A plastic cap closes the rear of a robot joint's cast barrel. Dust and splashes must stay out of the electronics inside (IP54).

- The seam between cap and barrel is flat, but tilted 22° to the barrel's axis.
- Measured square to that axis, the barrel's outer radius along the seam is about 61.5 mm on the high side, 66.5 mm at both flanks and 68.5 mm on the low side.
- The gap between the two faces is 1 mm once the cap is on.
- The cap's edge is 3 mm wide and the barrel's is wider.
- Ribs on the cap pass through the seam, beginning about 4.2 mm inside the outer skin.
- The cap is pressed on by hand while its screws go in from the side, so they add no clamping force.
- It is taken off for service.

Two per arm, 1,000 a year.

Since only a hand presses the cap home, the seal has to be soft. Closed-cell foam gives way easily and doesn't soak up water. At 1.5 mm thick it is squeezed by a third in the 1 mm gap, which also takes up small errors in a cast and a moulded edge.

The seam is flat, so the gasket can be a flat ring cut from sheet. The tilt stretches its outline by 1 / cos 22° = 1.08 in one direction, to about 140 × 133 mm.

The ring is 3.2 mm wide and begins 0.2 mm inside the barrel's skin, so no foam stands out past the barrel. On the low side the tilt sets the cap's edge 0.4 mm further in, so about 0.2 mm of foam stands out past the cap there; the seal doesn't suffer. The ring's inner edge lies 3.4 mm in: that covers the cap's edge and stays clear of the ribs. It is stuck to the barrel, where it stays when the cap comes off.

The model, in FreeCAD:

```python
"""Cap gasket large."""

import math
import FreeCAD as App
import Part
from FreeCAD import Vector

SEAM_SLANT = 22
GASKET_T = 1.5
GASKET_W = 3.2

# The large barrel
rows = ((26, 67.5), (70, 69), (117, 67), (143, 62), (166, 53), (184, 40))  # height over the barrel's front end, radius
seam = 120  # where the cap's seam crosses the axis

barrel = Part.BSplineCurve()
barrel.interpolate([Vector(r, h, 0) for h, r in rows])
barrel = barrel.toShape()


def spaced(count, first=0):
    return [first + 360 * k / count for k in range(count)]


def polar(radius, angle, z=0):
    return Vector(radius * math.cos(math.radians(angle)), radius * math.sin(math.radians(angle)), z)


def girth(z):
    """The barrel's radius at that height."""
    level = Part.LineSegment(Vector(0, z, 0), Vector(100, z, 0)).toShape()
    return barrel.distToShape(level)[1][0][0].x


def seam_point(angle):
    """Radius and height of the seam at that angle from its high side."""
    z = seam
    for _ in range(4):
        z = seam + polar(girth(z), angle).x * math.tan(math.radians(SEAM_SLANT))
    return round(girth(z), 1), round(z, 1)


def gasket_outline(rim, inset):
    """In the seam's plane."""
    stretch = 1 / math.cos(math.radians(SEAM_SLANT))
    points = [polar(r - inset, a) for a, r in rim]
    curve = Part.BSplineCurve()
    curve.interpolate(Points=[Vector(p.x * stretch, p.y, 0) for p in points], PeriodicFlag=True)
    return Part.Face(Part.Wire([curve.toShape()]))


rim = [(a, seam_point(a)[0] - 0.2) for a in spaced(24)]
thickness = GASKET_T

piece = gasket_outline(rim, 0).extrude(Vector(0, 0, thickness))
piece = piece.cut(gasket_outline(rim, GASKET_W).extrude(Vector(0, 0, thickness)))

result = piece
Part.show(result)
```
